Two screw jacks, their bevel gearbox and two guide posts stand on a shelf at each end of a lifting vehicle. Measure X outward from the end wall's face and Y from the centre line.

- Space: side walls at Y ±391, end skirt at X 216.
- Jacks at (127, ±180): Ø42 tube hanging below; M10 screws at X 59 and 165, 40 mm to either side of the jack in Y. The coupled jack set must first stand 32 mm further out, then slide home.
- Gearbox: four M8 at X 82 ± 25, Y ±25.
- Posts Ø39.2 at (127, ±318) pass through. Their housings have four M8 on Ø88 and need 1.5 mm of setting each way.
- A scanner 155 wide stands beyond X 164, on the centre line.
- A sensor cable passes at (26, 70), in a grommet for a Ø24 hole.
- One jack may bear 11 kN.
- Gussets 8 thick, welded to the end wall, stand between Y 110 and 118 on either side: below the shelf out to X 190, above it out to X 100.

Yearly need: 40.

Everything here bolts down from one side, so a flat plate serves: 12 mm S355, 207 × 782, welded along the end wall, both side walls and the gussets.

The plate doesn't bear the jacks alone. One jack's 11 kN, 127 mm from the end wall, makes 1.4 kNm. Spread over some 360 mm of the wall's weld, that would bend the bare plate at about 160 MPa: under the steel's yield, but much for a weld that every lift loads anew. The gussets lead this moment into the chassis, so they must not be left out.

The jacks decide the openings. Each has a slot 46 wide whose centres are 32 apart, so the jack's tube can travel with the set as it slides onto the line shaft. A plain round hole would block that move.

The posts pass through Ø48 holes, 4.4 mm clear all round. The housings' M8 screws get Ø11 holes, which give the setting asked for. The outer edge has a notch 171 wide and 47 deep for the scanner.

The outline is cut first, but the holes for the bolted units are drilled after welding, through a jig. Drilled before, they would carry the weld's pull into the alignment of jacks and posts.

The part in FreeCAD (millimetres):

```python
"""Jack shelf. X counts from the vehicle's middle, so the end wall's face lies at X 1238; Z 0 is the shelf's underside."""

import math
import FreeCAD as App
import Part
from FreeCAD import Vector

SIDES = (1, -1)


def grid(x, y, about=(0, 0)):
    return [(about[0] + i * x, about[1] + j * y) for i in SIDES for j in SIDES]


def polar(radius, angle):
    return radius * math.cos(math.radians(angle)), radius * math.sin(math.radians(angle))


def bolt_circle(d, count, start=0):
    return [polar(d / 2, start + 360 * k / count) for k in range(count)]


CLEAR = {3: 3.4, 4: 4.5, 5: 5.5, 6: 6.6, 8: 9, 10: 11, 12: 13.5, 16: 17.5}  # ISO 273 medium
HALF_W = 625
HALF_L = 1460
BULKHEAD_X = 1226
RIB_T = 12
BULKHEAD_OUT = BULKHEAD_X + RIB_T
CORNER = HALF_L - BULKHEAD_OUT
CORNER_Y = HALF_W - CORNER
WALL_Y = CORNER_Y - RIB_T
SCANNER_W = 155
SCANNER_BACK = 58
LIFT_X = 1365
JACK_Y = 180
POST_Y = 318
POST_HOLE = 48
SHELF_X = 1445
GUIDE_SCREWS = bolt_circle(88, 4, 45)
WORM_OFFSET = 45
JACK_SLIDE = 32
JACK_SCREWS = grid(53, 40, (-15, 0))
WORM_X = LIFT_X - WORM_OFFSET
BEVEL_SCREWS = grid(25, 25)
SETTING = 3  # how much the holes for the post housings' M8 screws are over 8: 1.5 each way
SHELF_CABLE = (BULKHEAD_OUT + 26, 70)
GROMMETS = {  # hole, wall, and each cable's diameter and place; they are split, so that a lead keeps its plugs
    "Shelf grommet": (24, RIB_T, [(5, 0, 0)])}


def circles(d, points):
    return [Part.makeCylinder(d / 2, RIB_T, Vector(x, y, 0)) for x, y in points]


def window(length, height, radius, x, y):
    box = Part.makeBox(length, height, RIB_T, Vector(x - length / 2, y - height / 2, 0))
    upright = [e for e in box.Edges if e.BoundBox.ZLength > RIB_T / 2]
    return box.makeFillet(radius, upright)


def slot(length, d, x, y):
    r = d / 2
    x0, x1 = x - length / 2, x + length / 2
    edges = [
        Part.LineSegment(Vector(x0, y - r, 0), Vector(x1, y - r, 0)).toShape(),
        Part.Arc(Vector(x1, y - r, 0), Vector(x1 + r, y, 0), Vector(x1, y + r, 0)).toShape(),
        Part.LineSegment(Vector(x1, y + r, 0), Vector(x0, y + r, 0)).toShape(),
        Part.Arc(Vector(x0, y + r, 0), Vector(x0 - r, y, 0), Vector(x0, y - r, 0)).toShape(),
    ]
    return Part.Face(Part.Wire(edges)).extrude(Vector(0, 0, RIB_T))


def grommet_holes(name, points):
    return circles(GROMMETS[name][0], points)


shelf = Part.makeBox(SHELF_X - BULKHEAD_OUT, 2 * WALL_Y, RIB_T, Vector(BULKHEAD_OUT, -WALL_Y, 0))

cuts = [window(120, SCANNER_W + 16, 10, HALF_L - SCANNER_BACK + 56, 0)]
cuts += [slot(JACK_SLIDE, 46, LIFT_X + JACK_SLIDE / 2, s * JACK_Y) for s in SIDES]
cuts += circles(POST_HOLE, [(LIFT_X, s * POST_Y) for s in SIDES])
cuts += circles(CLEAR[10], [(LIFT_X + x, s * JACK_Y + y) for s in SIDES for x, y in JACK_SCREWS])
cuts += circles(CLEAR[8], [(WORM_X + x, y) for x, y in BEVEL_SCREWS])
cuts += circles(8 + SETTING, [(LIFT_X + x, s * POST_Y + y) for s in SIDES for x, y in GUIDE_SCREWS])
cuts += grommet_holes("Shelf grommet", [SHELF_CABLE])

result = shelf.cut(cuts)
Part.show(result)
```
